Inside the carriage of a linear axis, a 0.1 mm steel seal strip, 42 mm wide, has to slide up a ramp and over the carriage floor for 5,000 km, staying on the ramp with nothing pressing from above. Take the floor's end, on the plane where floor and yoke meet, as datum: the floor is 7 mm thick and the strip must clear it; the yoke's top runs 17 mm outward from there and has two 3 mm holes 3.5 mm deep, 7.6 mm out and 13 mm either side of the middle; the floor's underside has a pocket 14 mm wide, 2 mm deep inward and 1.6 mm high. The channel around it is 43.2 mm wide, temperatures run from 0 to 60 °C, and 6,000 are needed a year.

Acetal slides well on steel, and moulding gives the curved shape directly at this number.

The top is an arc of 33 mm radius. It bends the strip to 190,000 × 0.1 / 66 = 290 MPa. The crest is 7.5 mm high, 0.5 mm above the floor, and over 15 mm the arc falls to a slope of 27°.

Two bosses hold magnets, 6 mm across and 4 mm long, which pull the strip down from beneath. Their seats end 4.2 mm up, so at least 1.5 mm of acetal keeps strip and magnet apart. The yoke closes the seats from below.

Two pegs press lightly into the yoke's holes. A foot 10 mm wide and 1.4 mm thick reaches into the floor's pocket, so the floor traps the part once it is screwed down. The inside is hollow with 1.6 mm walls, to avoid sink marks on the running face. The pegs run up to that face as columns 3 mm thick, which if solid would be nearly twice the wall and sink it. So each has a 1.5 mm hole up its middle from below, 8 mm deep, which ends 1.6 mm under the face and leaves 0.8 mm of acetal around it. Over the magnets the acetal thickens to 3 mm, and a shallow hollow will remain there, which the strip bridges.

CAD program (CadQuery, mm):

```python
"""Strip deflector."""

import cadquery as cq

LEAD_IN = 0.3
FLOOR_T = 7
PEG_D, PEG_TIGHT = 3, 0.06
MOULD_DRAFT = 1
DEFLECTOR_L, DEFLECTOR_W, DEFLECTOR_GAP, DEFLECTOR_WALL = 15, 36, 0.2, 1.6
DEFLECTOR_PEGS, DEFLECTOR_PEG_L = [(7.6, side * 13) for side in (-1, 1)], 3
PEG_CORE_D, PEG_CORE_H = 1.5, 5  # ends 1.6 under the running face
FOOT_W, FOOT_L, FOOT_T = 10, 1.6, 1.4
DEFLECTOR_MAGNETS = [(7.6, side * 5.2) for side in (-1, 1)]
DISC_D = 6
DISC_SEAT_H = 4.2
DISC_BOSS_D = 8.4
CREST_H = FLOOR_T + 0.5
RAMP_R = 33


def deflector_solid(inset):
    """The deflector's outer body, or with an inset the room inside it. X runs down the ramp from the crest."""
    outline = (
        cq.Sketch()
        .rect(DEFLECTOR_L - DEFLECTOR_GAP - 2 * inset, DEFLECTOR_W - 2 * inset)
        .vertices()
        .fillet(2.4 - inset)
    )
    ramp = (
        cq.Workplane("XZ", origin=(0, 0, CREST_H - RAMP_R))
        .circle(RAMP_R - inset)
        .extrude(DEFLECTOR_W, both=True)
    )
    return (
        cq.Workplane("XY", origin=((DEFLECTOR_L + DEFLECTOR_GAP) / 2, 0, 0))
        .placeSketch(outline)
        .extrude(CREST_H, taper=MOULD_DRAFT)
        .intersect(ramp)
    )


outside, room = deflector_solid(0), deflector_solid(DEFLECTOR_WALL)
bosses = (
    cq.Workplane("XY")
    .pushPoints(DEFLECTOR_MAGNETS)
    .circle(DISC_BOSS_D / 2)
    .pushPoints(DEFLECTOR_PEGS)
    .circle((PEG_D + PEG_TIGHT) / 2)
    .extrude(CREST_H, taper=-MOULD_DRAFT)
)
# reaches under the body's floor
foot = cq.Workplane("XY", origin=(-FOOT_L, 0, 0)).box(
    FOOT_L + 1, FOOT_W, FOOT_T, centered=(False, True, False)
)
# the yoke shuts these seats
seats = (
    cq.Workplane("XY")
    .pushPoints(DEFLECTOR_MAGNETS)
    .circle((DISC_D - PEG_TIGHT) / 2)
    .extrude(DISC_SEAT_H)
)
pegs = (
    cq.Workplane("XY")
    .pushPoints(DEFLECTOR_PEGS)
    .circle((PEG_D + PEG_TIGHT) / 2)
    .extrude(-DEFLECTOR_PEG_L)
)
# cored, so that the running face doesn't sink over them
cores = (
    cq.Workplane("XY", origin=(0, 0, -DEFLECTOR_PEG_L))
    .pushPoints(DEFLECTOR_PEGS)
    .circle(PEG_CORE_D / 2)
    .extrude(DEFLECTOR_PEG_L + PEG_CORE_H)
)

result = (
    outside.cut(room)
    .union(bosses)
    .intersect(outside)
    .union(foot)
    .cut(seats)
    .union(pegs)
    .faces("<Z")
    .edges()
    .chamfer(LEAD_IN)
    .cut(cores)
)
```
